The outer link of a folding robot arm, 115 mm from wrist to elbow, with a belt running inside. A 6 mm lid closes it below, with a separate cap of the same thickness under the elbow. Link and lid share a 37 mm space between moving neighbours.

Wrist axis at x = 0, heights from the lid's face:
- Elbow shaft, on top: 47 mm flange, six M5 threads on a 37 mm circle, two 4 mm dowels.
- A fixed post comes down through the elbow. Its bearing, 24 mm outside, needs a seat here and takes 620 N of belt pull.
- Wrist pulley 49.3 mm across, elbow pulley 24.4 mm, belt 16 mm wide. The wrist pulley must stay in place while the belt goes on.
- Belt idler, 23.5 mm, which swings 2.5 mm off centre round an M4 screw at (77.5, 16.2).
- The wrist bearing's clamp ring, 68.8 mm across, rises 3.5 mm into the link.
- A 1.4 mm sensor cord must cross from wrist to elbow without touching the belt. The strip that holds it is silicone, 5.3 mm wide and 2.5 mm high, and pushes into a groove.

Tilting moment at the elbow: 36 N·m. 150 a year; no casting patterns.

Seats for two axes must agree, the link should be light, and patterns are ruled out. So it's milled from a 6061 block, as a trough open toward the lid.

It's 27 mm high. With the lid that makes 33, leaving 2 mm of air on either side. The ends have radii of 40 and 35 mm round a belt room of radius 26.5. The walls, 8.5 mm at the elbow and about 5 at the idler, take the lid's M3 threads and two 3 mm dowels. At the wrist the mouth opens to 69.2 mm, 4 mm deep, for the clamp ring.

The roof is 5 mm thick. The elbow shaft's M5 screws are countersunk from inside, because the belt runs only 1.5 mm beneath the roof. The post's bearing sits in a 24 mm bore through the same roof.

A recess of 50.2 mm, 1 mm deep, holds the wrist pulley while its belt is laid on. The cord runs in a groove in the roof, 5 mm wide, inside the belt's loop, to a peg at x = 90.

The part in CadQuery (millimetres):

```python
"""Second link."""

from math import acos, cos, degrees, radians, sin, tan
import cadquery as cq


def polar(radius, angle):
    return radius * cos(radians(angle)), radius * sin(radians(angle))


def circle_of(pcd, angles, x=0):
    return [(x + polar(pcd / 2, a)[0], polar(pcd / 2, a)[1]) for a in angles]


def both_sides(points):
    return [(x, side * y) for x, y in points for side in (1, -1)]


PINCH = 0.03
NIP = 0.1  # where two pieces only just clear
CLAMP_GAP = 0.5  # left open under whatever clamps a bearing; a ring that is 0.1 narrow, in a seat that is 0.05 too deep, still leaves 0.35
PITCH = {2: 0.4, 3: 0.5, 4: 0.7, 5: 0.8, 6: 0.75, 8: 1.25, 12: 1, 25: 1}  # ISO metric; M6, M12 and M25 are fine threads
CLEAR = {2: 2.4, 3: 3.4, 4: 4.5, 5: 5.5}
SINK = 2.24  # ISO 10642 head, in diameters
SIX_BETWEEN = range(30, 360, 60)
LINK = 115  # between the pivots of either link
GAP, LID_T = 2, 6
TIP_T, PAD_PROUD = 7, 1
GUIDE_PROUD = 5  # on the fork that the wrist carries, guides stand this far past the pads
TIP_Z = GUIDE_PROUD + PAD_PROUD
FORK_Z, FORK_T = TIP_Z + TIP_T, 22
LINK2_Z, LINK2_H = FORK_Z + FORK_T + GAP + LID_T, 27
JOINT_BEARING = (30, 55, 10, 41.2)  # RB3010 crossed roller
POST_BEARING = (12, 24, 6, 15.8)  # 6901, beside the post pulley: it hands the wrist belt's pull to the second link
IDLER2_AT = (75, 16.2)  # takes up a belt of 351, which goes on with 2.7 of slack before it
ECCENTRIC = 2.5
IDLER_ROOM_D = 30.5
LINK2_R = (40, 35)
LINK2_ROOM_R, LINK2_ROOF = 26.5, 5
ROOF2_Z = LINK2_Z + LINK2_H - LINK2_ROOF
LID2_SCREWS = circle_of(74.6, (112, 180, -112)) + both_sides([(24, 33), (64, 32), (103, 31)])
CAP_SCREWS = circle_of(61.4, (-65, 0, 65), LINK)
LID2_DOWELS, LID_DOWEL_D, LID_DOWEL_L = both_sides([(44, 32.5)]), 3, 10
NEST_D, NEST_H = 50.2, 1  # in the second link's roof: holds the wrist pulley while its belt is laid on
DUCT_W = 5
DUCT_H = 2.5
LINK2_GROOVE_L = 83
PEG_X = 90
BOSS_D = 69
RING_CLEAR = 0.5
JOINT_RING_T = 3
JOINT_FLANGE_H = 6
JOINT_PCD = 37
DOWEL_D = 4
JOINT_TOP = JOINT_FLANGE_H + JOINT_BEARING[2]
WRIST_Z = LINK2_Z + CLAMP_GAP - JOINT_TOP
WRIST_SEAT_Z = WRIST_Z + JOINT_FLANGE_H - LINK2_Z
WRIST_RING_ROOM_D = BOSS_D + 2 * NIP
WRIST_RING_ROOM = WRIST_SEAT_Z + JOINT_BEARING[2] + JOINT_RING_T + RING_CLEAR


class Holes:
    """Holes of one size. kind: drilled, reamed or tapped; depth: of the full size; seat: (d,) of a countersink."""

    def __init__(self, name, kind, d, at, depth, through=False, seat=()):
        self.name, self.kind, self.d, self.at = name, kind, d, at
        self.depth, self.through, self.seat = depth, through, seat

    @property
    def drill_d(self):
        return {"drilled": self.d, "reamed": round(self.d - 0.2, 1)}.get(self.kind) or round(self.d - PITCH[self.d] + 0.01, 1)

    @property
    def drill_depth(self):
        return self.depth + (0 if self.through else 3 * PITCH[self.d] + 0.5 if self.kind == "tapped" else 1.5 * (self.kind == "reamed"))


def on(z, points):
    return [(x, y, z) for x, y in points]


JOINT_BOLTS, JOINT_DOWELS = circle_of(JOINT_PCD, SIX_BETWEEN, LINK), circle_of(JOINT_PCD, (0, 180), LINK)
IDLER2_SCREW = (IDLER2_AT[0] + ECCENTRIC, IDLER2_AT[1])
ELBOW = (LINK, 0)
LINK2_HOLES = [
    Holes("lid and cap", "tapped", 3, on(0, LID2_SCREWS + CAP_SCREWS), 9),
    Holes("lid's dowels", "reamed", LID_DOWEL_D - PINCH, on(0, LID2_DOWELS), LID_DOWEL_L / 2),
    Holes("idler", "tapped", 4, on(ROOF2_Z - LINK2_Z, [IDLER2_SCREW]), LINK2_ROOF, True),
    Holes("cord's peg", "reamed", DOWEL_D - PINCH, on(ROOF2_Z - LINK2_Z, [(PEG_X, 0)]), LINK2_ROOF, True),
    Holes("elbow shaft", "drilled", CLEAR[5], on(ROOF2_Z - LINK2_Z, JOINT_BOLTS), LINK2_ROOF, True, (SINK * 5,)),
    Holes("elbow dowels", "reamed", DOWEL_D, on(ROOF2_Z - LINK2_Z, JOINT_DOWELS), LINK2_ROOF, True)]


def turned(points):
    """A round piece from half its section, (r, z)."""
    return cq.Workplane("XZ").polyline(points).close().revolve(360, (0, 0, 0), (0, 1, 0))


def drill(part, patterns):
    """Cuts hole patterns, which all go up, in the part."""
    for h in patterns:
        r, tip = h.drill_d / 2, h.drill_d / 2 / tan(radians(59))
        mouth = [(h.seat[0] / 2, 0), (h.d / 2, (h.seat[0] - h.d) / 2)] if h.seat else [(h.d / 2, 0)]
        floor = [(0, h.depth)] if h.through else [(r, h.depth), (r, h.drill_depth), (0, h.drill_depth + tip)]
        hole = turned([(0, 0), *mouth, (h.d / 2, h.depth), *floor])
        for p in h.at:
            part = part.cut(hole.translate(p))
    return part


def bore(at, d, mouth, floor, lead):
    """A round seat with a lead-in at its mouth."""
    way = 1 if floor > mouth else -1
    seat = turned([(0, mouth), (d / 2 + lead, mouth), (d / 2, mouth + way * lead), (d / 2, floor), (0, floor)])
    return seat.translate((*at, 0))


def link_plan(near_r, far_r):
    """The plan inside a band round both pivots."""
    side = degrees(acos((near_r - far_r) / LINK))
    (near_x, near_y), (far_x, far_y) = polar(near_r, side), polar(far_r, side)
    return (
        cq.Workplane("XY")
        .moveTo(near_x, -near_y)
        .lineTo(LINK + far_x, -far_y)
        .threePointArc((LINK + far_r, 0), (LINK + far_x, far_y))
        .lineTo(near_x, near_y)
        .threePointArc((-near_r, 0), (near_x, -near_y))
        .close()
    )


def disc(z, centre, d, height):
    return cq.Workplane("XY", origin=(*centre, z)).circle(d / 2).extrude(height)


roof = ROOF2_Z - LINK2_Z
groove = (
    cq.Workplane("XY", origin=(LINK2_GROOVE_L / 2, 0, roof))
    .slot2D(LINK2_GROOVE_L + DUCT_W, DUCT_W)
    .extrude(NEST_H + DUCT_H)
)
link = (
    link_plan(*LINK2_R).extrude(LINK2_H)
    .cut(link_plan(LINK2_ROOM_R, LINK2_ROOM_R).extrude(roof))
    .cut(disc(0, IDLER2_SCREW, IDLER_ROOM_D, roof))
    .cut(disc(0, (0, 0), WRIST_RING_ROOM_D, WRIST_RING_ROOM))
    .cut(disc(roof, (0, 0), NEST_D, NEST_H))
    .cut(groove)
    .cut(bore(ELBOW, POST_BEARING[1], LINK2_H, roof, 0.3))
)

result = drill(link, LINK2_HOLES)
```
